The belt of a mower's generator is tightened by sliding the generator back on the deck. A bolt pushes its foot, and this piece holds the bolt. Datum: front edge of the foot in its middle position, x forward, heights from the deck's top.

- Deck: 4 mm steel plate.
- Bolt: M8 x 60, ISO 4017, fully threaded, its axis 11 mm up, its tip on the foot and its head forward.
- The foot slides 20 mm each way from the datum. The bolt must follow it over all of that.
- A lock nut 6.8 mm thick goes between this piece and the bolt's head.
- Push: up to 500 N.
- Mechanics reach it from above with spanners. Grass and vibration all day.
- 300 a year.

The travel decides the thickness. The foot comes forward to x = 20, and with the foot fully back the bolt's head stands at x = 40. Lug and lock nut share those 20 mm. A 6 mm plate, with its rear face at x = 23, and the 6.8 mm nut leave 3 mm clear of the foot and 4.2 mm between nut and head, and still give nearly five turns of M8 thread.

The last of the travel needs those 4.2 mm, since the thread may end up to 4 mm short of the head. With a 10 mm plate the nut would stand 0.2 mm from the head when the foot is fully back, and the bolt could stop up to 3.8 mm too soon.

The thread is cut in the plate itself, so no loose nut has to be held behind it. S235 taps well enough and welds to the deck.

The lug is 22 mm high, with the bolt in the middle. At the deck it is 36 mm wide: 500 N at 11 mm makes 5.5 N m, and 25 MPa at the foot. It narrows to 24 mm at the top, with rounded corners. The outline is laser-cut, then the hole is drilled and tapped.

The model, in CadQuery:

```python
"""Jack lug.

The origin lies on the bolt's axis, in the lug's rear face: 23 mm ahead of the brief's datum and 11 mm above the deck.
y points up, and z forward.
"""

import cadquery as cq

JACK_Z = 11
JACK_LUG = (36, 22, 6)  # any thicker, and the lock nut runs out of thread with the foot fully back


def make_jack_lug():
    width, height, t = JACK_LUG
    return (
        cq.Workplane("XY")
        .polyline([
            (width / 2, -JACK_Z),
            (width / 3, height - JACK_Z),
            (-width / 3, height - JACK_Z),
            (-width / 2, -JACK_Z),
        ])
        .close()
        .extrude(t)
        .edges("|Z").edges(">Y").fillet(4)
        .faces(">Z").workplane(origin=(0, 0, 0)).hole(8)  # M8
    )


result = make_jack_lug()
```
